Inside a robot's hollow forearm, a gear wheel at the rear has to turn the input gear of a reducer at the front. Design the shaft between them.

Measure in mm from the rear end of the wheel's bore. That bore is 48 across and runs from 0 to 40. The input gear's bore is also 48 and runs from 960 to a shoulder at 1,000. Both hubs have a keyway 6 wide and 2.8 deep along their whole length, and must sit without play.

A second shaft, 31 across, turns at its own speed through the middle, all the way along. The forearm leaves 80 across on the outside. Peak torque is 70 N m, reversing, and speed is up to 1,430 rpm. The hubs have bearings; the shaft has none of its own. Quantity: 1,000 a year.

Another shaft runs through this one, so it is a tube: 42CrMo4, bored 37, which leaves 3 mm all round the inner shaft. It is sawn to 998, 2 short of the front shoulder, so that it can't bottom there.

The tube stays 49 outside. Only the last 42 at each end is ground, to 48.035, for a press fit in both hubs. Each end has a keyseat for a 6 x 6 x 25 key, 3.5 deep, centred 16 from the end. That leaves 2 mm of wall under the key.

Strength is no problem: 70 N m gives about 5 MPa in the plain journal. Stiffness and whirling matter more over a metre. The tube twists about 2.1 mrad at peak torque, which the reducer then divides, and would whirl near 8,000 rpm, far above 1,430.

CAD program (CadQuery, mm):

```python
"""J4 shaft. Z points to the front, and the rear end of the wheel's bore lies at z = -58."""

import cadquery as cq

HUB_TIGHT = 0.035  # on shafts in hubs: twice their tolerance

# DIN 6885: depth in the shaft
key_width, key_sunk, key_length = 6, 3.5, 25

d, bore = 48, 37  # d over a journal, from stock 1 larger
start, end, journal = -58, 940, 42
KEY_INSET = 16  # from a shaft's end to the middle of its key

rear, rear_d = start + journal, d + HUB_TIGHT
front = end - journal

shaft = (
    cq.Workplane("XZ")
    .polyline([
        (bore / 2, start),
        (rear_d / 2, start),
        (rear_d / 2, rear),
        ((d + 1) / 2, rear),
        ((d + 1) / 2, front),
        (rear_d / 2, front),
        (rear_d / 2, end),
        (bore / 2, end),
    ])
    .close()
    .revolve(360, (0, 0, 0), (0, 1, 0))
)

keyseats = (
    cq.Workplane("YZ")
    .workplane(offset=d / 2 - key_sunk)
    .pushPoints([(0, start + KEY_INSET), (0, end - KEY_INSET)])
    .slot2D(key_length, key_width, 90)
    .extrude(key_sunk + 1)
)

result = shaft.cut(keyseats)
```
